- Joins the foot of a robot's lifting ram to its linear guide. Datum: centre of the guide blocks' mounting plane, x across, y up.
- Four runner blocks, 44 x 93.5 mm, centred at x ±100, y ±70. Each has four M5 threads, 6 deep, at ±16 and ±18 from its centre.
- The ram, 150 wide, stands on the other side from y 22 upward. M8 threads at x ±50, y 38, 70 and 102. A 0.5 mm shoulder crosses it at y 117.
- Two end buffers with M4 x 10 studs point up at x ±100.
- Inductive end switches, 12 mm across with 4 mm range on all metals, look inward from x 142, 10 mm in front of the datum plane. They must see the carriage near y −35.
- Casing walls at x ±148.
- Loads: 480 N m tilting, 400 N m about the vertical. The 610 N weight is carried by the lift's ball nut, inside the ram's foot; the blocks slide freely up and down.
- Dry, dusty; 400 a year.

The blocks need one flat, stiff face, and the ram another parallel to it. A 20 mm aluminium plate, milled in two set-ups, gives both.

It measures 250 x 234 mm, just over the blocks' outer edges. Its top edge lies at y 117, so the ram's shoulder rests on it, which sets the ram's height and squares it to the plate while the screws are tightened. The weight goes down through the ram to the ball nut, not through this plate.

The sixteen M5 screws go in from the ram's side. The nearest stand at x 84, and their heads clear the ram by almost 5 mm. The six M8 screws go in from the blocks' side, between the rails. In tilting, the top pair takes 480,000 × 80 / (2 × 8,960) = 2.1 kN a screw.

An ear, 14 mm long and 30 high, reaches x 139 and passes the switches at 3 mm, within their range. Its roots have a 9 mm radius. The buffers' M4 threads are in the middle of the top edge, 12 deep.

The model, in FreeCAD:

```python
"""Carriage. z = 0 is the face on the runner blocks."""

import FreeCAD as App
import Part
from FreeCAD import Vector

LIFTED = 515
PAD = 8
PLATE = 20
PLATE_TOP = PAD + PLATE
DECK_POST = 50
DECK = 20
DECK_TOP = PLATE_TOP + DECK_POST + DECK
BUFFER_H = 60
NUT_PLATE = 15
RAM_Z = DECK_TOP + BUFFER_H + NUT_PLATE + LIFTED
CARRIAGE, CARRIAGE_W, CARRIAGE_H, CARRIAGE_LOW = 20, 250, 234, PLATE_TOP + 6
CARRIAGE_Z = CARRIAGE_LOW + CARRIAGE_H / 2 + LIFTED
RAM_SCREW_GRID, RAM_SCREW_Z = (100, 32, 2, 3), 48  # the carriage's screws, over the ram's foot
EAR, EAR_H, EAR_Z = 14, 30, -35  # on the carriage, for the limit switches
BLOCK_HOLES = (32, 36, 2, 2)
RAIL_SPAN = 200
BLOCK_SPAN = 140
PITCH = {2.5: 0.45, 3: 0.5, 4: 0.7, 5: 0.8, 6: 1.0, 8: 1.25, 10: 1.5}
CLEAR = {2.5: 2.9, 3: 3.4, 4: 4.5, 5: 5.5, 6: 6.6, 8: 9, 10: 11}


def tapped(place, m, depth, direction):
    """The cutter for a blind tapped hole, with its core hole and drill point."""
    core = (m - PITCH[m]) / 2
    drill_depth = depth + 2 * PITCH[m]
    thread = Part.makeCylinder(m / 2, depth, place, direction)
    drilled = Part.makeCylinder(core, drill_depth, place, direction)
    point = Part.makeCone(core, 0, 0.6 * core, place + direction * drill_depth, direction)
    return thread.fuse([drilled, point])


def grid(dx, dy, nx, ny, centre=Vector(0, 0, 0)):
    return [centre + Vector((i - (nx - 1) / 2) * dx, (j - (ny - 1) / 2) * dy, 0) for i in range(nx) for j in range(ny)]


def carriage_plate():
    plate = Part.makeBox(CARRIAGE_W, CARRIAGE_H, CARRIAGE, Vector(-CARRIAGE_W / 2, -CARRIAGE_H / 2, 0))
    ear = Part.makeBox(2 * EAR, EAR_H, CARRIAGE, Vector(CARRIAGE_W / 2 - EAR, EAR_Z - EAR_H / 2, 0))
    plate = plate.fuse(ear).removeSplitter()

    def upright(shape):
        return [(e, e.CenterOfMass) for e in shape.Edges if abs(e.CenterOfMass.z - CARRIAGE / 2) < 0.1]

    roots = [e for e, c in upright(plate) if abs(c.x - CARRIAGE_W / 2) < 1 and abs(c.y) < CARRIAGE_H / 2 - 1]
    plate = plate.makeFillet(9, roots)
    corners = [e for e, c in upright(plate) if abs(c.y) > CARRIAGE_H / 2 - 1 or c.x > CARRIAGE_W / 2 + EAR - 1]
    return plate.makeFillet(3, corners)


def block_screw_places():
    return [p for block in grid(RAIL_SPAN, BLOCK_SPAN, 2, 2) for p in grid(*BLOCK_HOLES, block)]


def ram_screw_places():
    """On the carriage."""
    return grid(*RAM_SCREW_GRID, Vector(0, RAM_Z + RAM_SCREW_Z - CARRIAGE_Z, 0))


def bumper_places():
    return grid(RAIL_SPAN, 0, 2, 1, Vector(0, CARRIAGE_H / 2, CARRIAGE / 2))


def carriage_holes():
    holes = [Part.makeCylinder(CLEAR[5] / 2, CARRIAGE, p) for p in block_screw_places()]
    holes += [Part.makeCylinder(CLEAR[8] / 2, CARRIAGE, p) for p in ram_screw_places()]
    holes += [tapped(p, 4, 12, Vector(0, -1, 0)) for p in bumper_places()]
    return holes


carriage = carriage_plate().cut(carriage_holes())

result = carriage
Part.show(result)
```
